A servo's small belt pulley needs a second bearing beyond it, and the motor's shaft is too short to carry one. Design the piece that extends the shaft.

Stations from the motor's flange:
- Shaft: 8 mm h6, ends at 25 mm, with a 0.5 mm chamfer and an M3 centre hole 8 mm deep.
- Pulley: ends at 22.5 mm and has no rim on that side. The belt's back runs at 8 mm radius, and your piece must keep it from walking off.
- Bearing: 10 x 15 x 4 mm, from 24 to 28 mm. Its inner ring is 11.4 mm across; nothing that turns may touch the outer ring.

The belt's pull is 149 N at most, turning at 280 rpm. Run-out loads the motor's own bearings, so aim for 0.02 mm. It must come off with a hex key for belt changes. Dry air, forty a year.

Run-out decides how this is made. The piece is turned from stainless 303 bar, and then its bearing seat is ground on an arbor in the finished socket, so the two are concentric.

The 8 mm H5 socket, 8.000 to 8.006 mm, takes the last 2.3 mm of the shaft. H7 is too loose for the run-out: on an h6 shaft it leaves up to 0.015 + 0.009 = 0.024 mm of play, and the seat can run out by as much, 0.004 mm over the aim. H5 leaves 0.006 + 0.009 = 0.015 mm at most, and 0.005 mm for the grinding, whose arbor expands to fill the socket and so adds no play of its own. An M3 screw through the 3 mm end wall pulls it home into the centre hole. If the socket carried the whole 149 N over the 1.5 mm between its lead-in and the shaft's chamfer, that would be 149/(8 × 1.5) = 12 MPa.

A 16 mm flange, 0.8 mm thick, stands 0.2 mm off the pulley and guides the belt, so no separate rim is needed. Next to it an 11.4 mm shoulder, 0.5 mm high, meets only the bearing's inner ring and keeps the flange off the outer one. The seat is 10 mm k5 for a press fit, and ends flush with the bearing. At the shoulder it has a groove, 0.5 mm wide and 9.6 mm across, turned ahead of the grinding. Without one, the wheel can't grind right into the corner, and what it leaves there can hold the bearing off the shoulder. The groove leaves 0.8 mm of wall round the socket, and 3.2 mm of full seat up to the lead-in.

The part in FreeCAD (millimetres):

```python
"""Pulley journal. z = 0 is the motor's flange. Its H5 socket is centred on the shaft's end and screwed down on it; the bearing's seat is k5"""

import FreeCAD as App
import Part
from FreeCAD import Vector

CLEAR_M3 = 3.4
LEAD_IN = 0.3
RAIL = 20
SMALL_FLANGE = 16
FLANGE_T = 1
PULLEY_FACE = 10.5
LARGE_HUB_L = 7.5
MOTOR_SHAFT = 8
MOTOR_SHAFT_L = 25
HOUSING_L = 38
FIXED_W = 7
PLATE_PILOT = 1
JOURNAL_FIT = 0.005
SPACER_L = 2.5
FRONT = RAIL / 2 + HOUSING_L
FRONT_BEARING = FRONT + PLATE_PILOT - FIXED_W
PULLEY_AT = FRONT_BEARING + FIXED_W + SPACER_L
TEETH_AT = PULLEY_AT + LARGE_HUB_L + FLANGE_T
SHAFT_END = TEETH_AT + PULLEY_FACE + FLANGE_T
OUTBOARD_BORE = 10
OUTBOARD_W = 4
OUTBOARD_INNER = 11.4
OUTBOARD_ROOM, JOURNAL_GAP = 0.5, 0.2  # on either side of the bearing; between the journal and the pulley's teeth
OUTBOARD_AT = SHAFT_END - FRONT + OUTBOARD_ROOM
JOURNAL_AT, JOURNAL_END = TEETH_AT + PULLEY_FACE + JOURNAL_GAP - FRONT, OUTBOARD_AT + OUTBOARD_W
JOURNAL_UNDERCUT_D, JOURNAL_UNDERCUT_W = 9.6, 0.5  # run-out for the grinding wheel


def turned(*corners):
    """Half section (radius, z) of a round piece."""
    points = [Vector(r, 0, z) for r, z in corners]
    return Part.Face(Part.makePolygon(points + points[:1]))


seat, shoulder, flange_top = (OUTBOARD_BORE + JOURNAL_FIT) / 2, OUTBOARD_INNER / 2, OUTBOARD_AT - OUTBOARD_ROOM
half = turned((MOTOR_SHAFT / 2 + LEAD_IN, JOURNAL_AT), (SMALL_FLANGE / 2, JOURNAL_AT), (SMALL_FLANGE / 2, flange_top), (shoulder, flange_top),
              (shoulder, OUTBOARD_AT), (JOURNAL_UNDERCUT_D / 2, OUTBOARD_AT), (JOURNAL_UNDERCUT_D / 2, OUTBOARD_AT + JOURNAL_UNDERCUT_W),
              (seat, OUTBOARD_AT + JOURNAL_UNDERCUT_W), (seat, JOURNAL_END - LEAD_IN), (seat - LEAD_IN, JOURNAL_END),
              (CLEAR_M3 / 2, JOURNAL_END), (CLEAR_M3 / 2, MOTOR_SHAFT_L),
              (MOTOR_SHAFT / 2, MOTOR_SHAFT_L), (MOTOR_SHAFT / 2, JOURNAL_AT + LEAD_IN))
journal = half.revolve(Vector(0, 0, 0), Vector(0, 0, 1), 360)

result = journal
Part.show(result)
```
